Under the elbow of a monitor arm a steel link moves as the arm lifts, and a finger can reach it from below; this part covers the link there and travels with it, 100,000 a year. The link is 4 mm thick and has a waist 9 mm high, from 5.9 to 34.1 mm along the line from its first pin to its second, with higher eyes at both ends and corners rounded to 1.4 mm where it meets them. It works in slots that leave 8 mm across its thickness, and the only loads are a finger's push and the fitting, which is done from below when the link is already pinned in place.

The guard must go on from below and stay without a fastener, so it is a channel that snaps over the link's waist. Acetal suits the thin, springy walls, and injection moulding forms the hooks with them.

The floor is 1.5 mm thick, and so are the walls at their foot, except beside the floor's window, where they are 1.35 mm; their draft of 0.6 degrees thins them to 1.3 mm at the top. With 0.1 mm of play at each face of the link the guard is 7.2 mm wide, which leaves 0.4 mm each side in the 8 mm slot. It is 26 mm long, so the link's eyes keep it in place endways: its floor meets the waist's rounded corners after about 0.4 mm either way, or 0.7 mm when the guard hangs on its hooks.

A hook 9 mm long on each wall catches 0.45 mm over the link's upper edge. Its sloped lead-in spreads the walls as the guard is pushed up. The floor has a window of 10 x 4.5 mm below the hooks, through which a blade of the mould forms their undersides, so no slides are needed. The walls' draft alone would catch the blade: it leans them apart towards the top, to 4.4 mm under the hooks, which is 0.1 mm a side more than a window as wide as the channel's foot, 4.2 mm, lets out. So the window is wider than that, and over its length the walls' inner faces close from 4.5 mm apart at the floor to 4.2 mm under the hooks, which keeps 0.1 mm of play at each face of the link there.

CAD program (OpenSCAD, mm):

```openscad
/*
Finger guard. A channel that snaps up over the power link's waist: x along the link, z up, on the link's centre line.
The origin is the middle of the waist, 20 mm from the link's first pin.
*/

$fn = 96;

PLAY = 0.2;
POWER_W = 9;
GUARD_L = 26;
POWER_T = 4;
GUARD_T = 1.5;
HOOK_L = 10;
WINDOW_W = 4.5;

slot = POWER_T / 2 + 0.1;
half = POWER_W / 2 + PLAY;
eps = 0.01;

module guard() {
    translate([0, 0, -half])
        mirror([0, 0, 1])
            linear_extrude(GUARD_T)
                difference() {
                    square([GUARD_L, 2 * (slot + GUARD_T)], center = true);
                    square([HOOK_L, WINDOW_W], center = true);  // the mould reaches the hooks through here
                }
}

module wall() {
    h = 2 * half + 1.8;
    lean = h * tan(0.6);
    translate([0, slot + GUARD_T / 2, -half])
        linear_extrude(h, scale = [1 - 2 * lean / GUARD_L, 1 - 2 * lean / GUARD_T])
            square([GUARD_L, GUARD_T], center = true);
}

// profile in y and z, extruded along x
module along_x(length) {
    rotate([90, 0, 90])
        linear_extrude(length, center = true)
            children();
}

module hook() {
    along_x(HOOK_L - 1)
        polygon([
            [slot - 0.55, half],
            [slot + 0.5, half],
            [slot + 0.5, half + 1.8],
            [slot + 0.3, half + 1.8],
            [slot - 0.55, half + 0.4]
        ]);
}

// fills up the wall's lean
module pad() {
    translate([-HOOK_L / 2, slot, -half])
        cube([HOOK_L, 0.5, 2 * half]);
}

// of the mould: it narrows upwards, so that it comes out through the window
module blade() {
    along_x(HOOK_L)
        polygon([
            [0, -half - eps],
            [WINDOW_W / 2, -half - eps],
            [WINDOW_W / 2, -half],
            [slot, half],
            [0, half]
        ]);
}

module side() {
    difference() {
        union() {
            wall();
            pad();
        }
        blade();
    }
    hook();
}

union() {
    guard();
    side();
    mirror([0, 1, 0]) side();
}
```
